- The user plugs a therapy glove's air hose into its pump unit with this part. Pulling it out is also the quick way to vent the glove.
- Datum: the socket's face, with depth measured inward.
- Socket: 7.7 mm bore, more than 12 mm deep. A spring ring 3 mm in should hold the plug and let go at about 15 N.
- Seal: a stock O-ring, 5 mm inside and 1.5 mm thick.
- Hose: polyurethane, 4 mm bore and 6 mm outside, pushed on for good.
- Air: +1 to -0.6 bar at up to 4 L/min, with at least 2 mm clear bore.
- Handled daily by people with one good hand.
- 20,000 a year.

At 1 bar the air pushes the plug out with 0.1 x π/4 x 7.7² = 4.7 N, well under the ring's 15 N. A V-notch 0.7 mm deep, 3 mm from the grip, takes the spring ring. Its slanted sides let a straight pull free it.

The spigot is 7.5 mm across and 12 mm long. The O-ring groove leaves 1.2 mm for the 1.5 mm cord, a 20% squeeze, and about 1.2 mm of wall remains beneath it. A tapered nose leads the plug in.

The grip is 11 mm across and 9 mm long, with three ribs for weak fingers. Behind it, a barb with a 5.2 mm crest stretches the hose by 30%.

Acetal slides well in the socket and stands the snapping. The bore is 2.5 mm and opens to 3 mm at the nose, so the long mould pin draws.

CAD program (build123d, mm):

```python
"""Hose plug, along y. y = 0 is the hose end of the grip; the socket's face lies at y = GRIP_L, and depth in the socket runs on towards +y."""

from build123d import *

TUBE_BARB = (4.4, 5.2, 3.8, 8)  # shank, crest, tip, length; for a 4 mm bore
BARB_CONE, BARB_LAND = 3.5, 0.4
AIR_D = 2.5
GRIP_D, GRIP_L, GRIP_RIB = 11, 9, 1.6
SOCKET_D, SPIGOT_D, SPIGOT_L = 7.7, 7.5, 12  # for the pump unit's socket
GROOVE_W = 2.1
GLAND = 1.2
DETENT_Y, DETENT_DEEP = 3, 0.7  # a spring ring in the socket holds the plug with 15 N and lets go at a pull


def turned(points):
    with BuildPart() as part:
        with BuildSketch():
            Polygon(*points, align=None)
        revolve(axis=Axis.Y)
    return part.part


def barb(sizes, start, cone=BARB_CONE):
    """Half outline of a barb that stands out from y = start."""
    shank, crest, tip, length = sizes
    back = start + length - cone
    return [(shank / 2, start), (shank / 2, back), (crest / 2, back), (crest / 2, back + BARB_LAND), (tip / 2, start + length)]


def behind(points):
    return [(r, -y) for r, y in points[::-1]]


GROOVE_Y = GRIP_L + SPIGOT_L / 2
PLUG_TIP = GRIP_L + SPIGOT_L

r, floor, detent = SPIGOT_D / 2, SOCKET_D / 2 - GLAND, GRIP_L + DETENT_Y
ribs = [k * (GRIP_L - GRIP_RIB) / 2 for k in range(3)]
grip = [point for y in ribs for point in ((r, y), (GRIP_D / 2, y + 0.1), (GRIP_D / 2, y + GRIP_RIB - 0.1), (r, y + GRIP_RIB))]
notch = [(r, detent - DETENT_DEEP - 0.2), (r - DETENT_DEEP, detent - 0.2), (r - DETENT_DEEP, detent + 0.2), (r, detent + DETENT_DEEP + 0.2)]
groove = [(r, GROOVE_Y), (floor, GROOVE_Y), (floor, GROOVE_Y + GROOVE_W), (r, GROOVE_Y + GROOVE_W)]
nose = [(r, PLUG_TIP - 1.5), (r - 0.8, PLUG_TIP), (AIR_D / 2 + 0.25, PLUG_TIP), (AIR_D / 2, 0), (AIR_D / 2, -TUBE_BARB[3])]

result = turned([*behind(barb(TUBE_BARB, 0)), *grip, *notch, *groove, *nose])
```
